This holds 72 L of pesticide mix under a spraying drone's hub, with room for foam, and must empty itself through its outlet; 150 a year. From the ground under the hub's centre, it rests on pads at z 560 (y ±271) and on pads sloping at 38.7° (y ±102, z 224), is held down at z 622 (y ±271), has hangers at y ±308 and end stops at x ±307 beside it, and hose elbows at z 636 above its middle. The pumps' yokes bear on its ends through pads at x ±305 (y ±110, z 370, and at −x also y 0, z 294); up to z 410, what juts out passes between their legs, 188 mm apart, and clears the pumps on them: at −x it stays above z 363, at +x above the yoke's crosspiece at z 207 and, from z 295 to 361, short of y −56. Higher up the legs spread, to 360 mm at z 475. Threaded HDPE rings close its openings: two of 160 mm with 155 mm pilots at x ±428, z 635, and one of 60 mm with a 55 mm pilot facing down at the centre, z 167; it sees 1.7 g in flight and 0.05 bar of liquid.

A large, closed, chemical-proof shape at 150 a year points to rotomoulded HDPE. The mould is cheap, and the part needs no seams. It parts lengthwise through the three necks.

The body hangs as a deep belly, 610 mm long and 270 wide. A brim 596 mm wide rests on the upper pads and stays 10 mm inside the hangers. Both ends run out to x ±528 to carry the filling necks. To the brim it holds about 91 L, so 72 L leaves room for foam.

The floors fall toward the outlet: the belly by 0.15 along and 0.8 across, which is the pads' 38.7°, and the brim's underside by 0.3 inboard of the upper pads. Level strips, such as those on the upper pads, have no lip to hold liquid.

The wall is 3 mm, as the liquid's pressure is slight. Outer edges have a 14 mm radius so that powder fills them evenly. The necks are cut off square and bored to a 2.3 mm wall, so the rings' pilots enter with 0.4 mm of play.

CAD program (CadQuery, mm):

```python
"""Tank."""

import cadquery as cq

SIDES = (-1, 1)
KNEE_Z = 310
TANK_WALL, TANK_EDGE, TANK_BLEND, NECK_WASTE = 3, 14, 5, 25
TANK_X, TANK_Y, TANK_TOP, TANK_LOW = 305, 135, 622, 175
FLOOR_END_Z, FLOOR_SIDE_Z, FLOOR_FALL = 215, 250, (0.15, 0.8)
BRIM_Y, BRIM_Z, LEDGE_Y, LEDGE_FALL = 298, 560, 250, 0.3
NOSE_X, NOSE_Y, NOSE_TIP_Y, NOSE_FALL = 528, 100, 45, 0.5
CHIN, CHIN_Y, CHIN_FALL = (435, 0, 540), 76, 1.15
WING, WING_TAPER, WING_Z = (425, 100), 0.9, 575
RIB_X, RIB_Y, RIB_Z, RIB_LOW, RIB_FALL = 362, 45, 250, 222, 0.6
FILLER_X, FILLER_TOP = 428, 662
FILLER_D = 160
FILLER_RING_H = 27
OUTLET_Z = 150
OUTLET_D = 60
OUTLET_RING_H = 17
FILLER_SEAM_Z, OUTLET_SEAM_Z = FILLER_TOP - FILLER_RING_H, OUTLET_Z + OUTLET_RING_H
RING_PILOT_L = 4
NECK_LAND = 2.3


def faceted(facets, inset=0):
    """The body behind all facets, each a point and an outward normal."""
    block = cq.Workplane("XY").box(2400, 2400, 2400)
    for point, normal in facets:
        plane = cq.Plane(origin=point, normal=normal)
        block = block.cut(cq.Workplane(plane).workplane(offset=-inset).rect(8000, 8000).extrude(4000))
    return block


def all_round(*facets):
    """Each facet with its mirror images in x and y."""
    return [((p[0] * a, p[1] * b, p[2]), (n[0] * a, n[1] * b, n[2])) for p, n in facets for a in (SIDES if n[0] else (1,)) for b in (SIDES if n[1] else (1,))]


def offset_solid(solid, amount):
    """The solid grown by the amount, or shrunk if it is negative."""
    skins = [cq.Solid.makeSolid(shell) for shell in solid.shell([], amount).Shells()]
    pick = max if amount > 0 else min
    return pick(skins, key=lambda s: s.Volume())


FILLERS = [(side * FILLER_X, 0) for side in SIDES]


def tank_envelope():
    """The moulding with the domes on its necks, grown by the radius of its inside corners."""
    roof, end, brim_side = ((0, 0, TANK_TOP), (0, 0, 1)), ((TANK_X, 0, 0), (1, 0, 0)), ((0, BRIM_Y, 0), (0, 1, 0))
    belly = all_round(roof, end, ((0, TANK_Y, 0), (0, 1, 0)), ((TANK_X, 0, FLOOR_END_Z), (FLOOR_FALL[0], 0, -1)), ((0, TANK_Y, FLOOR_SIDE_Z), (0, FLOOR_FALL[1], -1)), ((0, 0, TANK_LOW), (0, 0, -1)))
    brim = all_round(roof, end, brim_side, ((0, 0, BRIM_Z), (0, 0, -1)))
    ledge = all_round(roof, end, brim_side, ((0, LEDGE_Y, BRIM_Z), (0, LEDGE_FALL, -1)))
    noses = all_round(roof, ((NOSE_X, 0, 0), (1, 0, 0)), ((0, NOSE_Y, 0), (0, 1, 0)), ((NOSE_X, NOSE_TIP_Y, 0), (1, 1, 0)), (CHIN, (NOSE_FALL, 0, -1)))
    chins = all_round(((0, 0, WING_Z + TANK_EDGE), (0, 0, 1)), ((0, CHIN_Y, 0), (0, 1, 0)), (CHIN, (CHIN_FALL, 0, -1)), ((0, 0, KNEE_Z), (0, 0, -1)))
    wings = all_round(roof, ((*WING, 0), (1, WING_TAPER, 0)), ((0, LEDGE_Y, 0), (0, 1, 0)), ((FILLER_X, 0, 0), (1, 0, 0)), ((0, 0, WING_Z), (0, 0, -1)))
    rib = [((0, 0, 0), (-1, 0, 0)), ((RIB_X, 0, 0), (1, 0, 0)), ((RIB_X, 0, RIB_Z), (RIB_FALL, 0, -1))] + all_round(((0, 0, BRIM_Z), (0, 0, 1)), ((0, RIB_Y, 0), (0, 1, 0)), ((0, 0, RIB_LOW), (0, 0, -1)))
    body = faceted(belly, TANK_EDGE)
    for facets in (brim, ledge, noses, chins, wings, rib):
        body = body.union(faceted(facets, TANK_EDGE))
    filler_necks = (
        cq.Workplane("XY", origin=(0, 0, TANK_TOP - TANK_EDGE - 1))
        .pushPoints(FILLERS)
        .cylinder(FILLER_SEAM_Z + NECK_WASTE - TANK_TOP + 1, FILLER_D / 2 - TANK_EDGE, centered=(True, True, False))
    )
    outlet_neck = cq.Workplane("XY", origin=(0, 0, OUTLET_SEAM_Z - NECK_WASTE + TANK_EDGE)).cylinder(
        TANK_LOW + NECK_WASTE - OUTLET_SEAM_Z + 1, OUTLET_D / 2 - TANK_EDGE, centered=(True, True, False)
    )
    body = body.union(filler_necks).union(outlet_neck)
    return offset_solid(body.solids().val(), TANK_EDGE + TANK_BLEND).clean()


envelope = tank_envelope()


def tank_skin(wall):
    return cq.Workplane(obj=offset_solid(envelope, -TANK_BLEND - wall))


outside, inside = tank_skin(0), tank_skin(TANK_WALL)
seams = cq.Workplane("XY", origin=(0, 0, OUTLET_SEAM_Z)).box(
    3 * NOSE_X, 3 * BRIM_Y, FILLER_SEAM_Z - OUTLET_SEAM_Z, centered=(True, True, False)
)
filler_pilots = (
    cq.Workplane("XY", origin=(0, 0, FILLER_SEAM_Z))
    .pushPoints(FILLERS)
    .circle(FILLER_D / 2 - NECK_LAND)
    .extrude(-(RING_PILOT_L + 1))
)
outlet_pilot = (
    cq.Workplane("XY", origin=(0, 0, OUTLET_SEAM_Z))
    .circle(OUTLET_D / 2 - NECK_LAND)
    .extrude(RING_PILOT_L + 1)
)
tank = outside.intersect(seams).cut(inside).cut(filler_pilots).cut(outlet_pilot)

result = tank
```
